We need a shaft for a small fan, 500,000 a year, that will run for some 9,000 hours at up to 1,500 rpm.

Measure from the underside of the plastic hub, z = 0. Above it the hub is moulded round the shaft; there is 4 mm of plastic up to its outer face, which the shaft must not break through. The torque there is below 3 N·mm. Below, a nylon washer, 0.3 mm thick with a 2.2 mm bore, carries the hub on an oiled bronze bush. The bush has a 2.0 mm bore and reaches from z = -0.3 to -7.3, followed by a fixed shoulder of 3 mm bore down to -8.3. A split plastic washer, 0.3 mm thick with a 1.65 mm bore, has to sit on the shaft just under that shoulder, so that the rotor can't lift out. It is pushed on from the lower end. A film closes the space at z = -10.3 and must not be touched.

Long life in an oiled bush calls for a hard, smooth journal, so the shaft is 420 stainless steel, hardened and ground. The journal is 1.99 mm, ground to between 1.984 and 1.994 mm. That leaves about 0.01 mm in the bush, which is what an oiled bush this small wants. A journal of 1.96 mm would leave 0.04 mm, and with four times the right play the shaft rattles and wears the bore.

The upper 2.8 mm stays at 2.0 mm and is knurled for the hub. Torque of 3 N·mm on that length shears the plastic with only about 0.2 MPa, and 1.2 mm of hub remains above the end.

For the washer there is a groove 1.6 mm in diameter and 0.5 mm wide, starting 0.8 mm from the lower end. The washer drops in loosely and turns with the shaft. The tip is pointed to 1.4 mm, less than the washer's bore, so it spreads the washer as it is pushed on, and it finds the bush easily too. The shaft is 12.5 mm long and ends 0.6 mm short of the film.

Groove and knurl are rolled while the steel is soft; grinding comes after hardening.

CAD program (FreeCAD, mm):

```python
"""Shaft. The journal runs in the sleeve bearing; the end above it is knurled, but drawn plain.

z = 0 is the shaft's lower end; the hub's underside is at z = 9.7.
HUB_TOP, ROOF, TUBE_TOP and the constants in _Z are heights above the fan's underside, which is 0.8 below the shaft.
"""

import FreeCAD as App
import Part
from FreeCAD import Vector

ROOT = 0.5
HUB_WALL = 1.2
HUB_TOP = 14.5
SHAFT, SHAFT_PLAY, SHAFT_Z, POINT, GROOVE, GROOVE_Z, GROOVE_W = 2, 0.01, 0.8, 0.3, 1.6, 1.6, 0.5
BEARING_L = 7
BEARING_Z = 3.2
THRUST_T = 0.3
ROOF = HUB_TOP - HUB_WALL
TUBE_TOP = BEARING_Z + BEARING_L
SHAFT_L = ROOF - SHAFT_Z


def turned(*points):
    """A round body about z, from its section as (radius, z)."""
    section = [Vector(r, 0, z) for r, z in points]
    face = Part.Face(Part.makePolygon(section + section[:1]))
    return face.revolve(Vector(0, 0, 0), Vector(0, 0, 1), 360)


journal, groove, hub = (SHAFT - SHAFT_PLAY) / 2, GROOVE_Z - SHAFT_Z, TUBE_TOP + THRUST_T - SHAFT_Z

result = turned((0, 0), (SHAFT / 2 - POINT, 0), (journal, ROOT), (journal, groove), (GROOVE / 2, groove), (GROOVE / 2, groove + GROOVE_W),
                (journal, groove + GROOVE_W), (journal, hub), (SHAFT / 2, hub), (SHAFT / 2, SHAFT_L), (0, SHAFT_L))
Part.show(result)
```
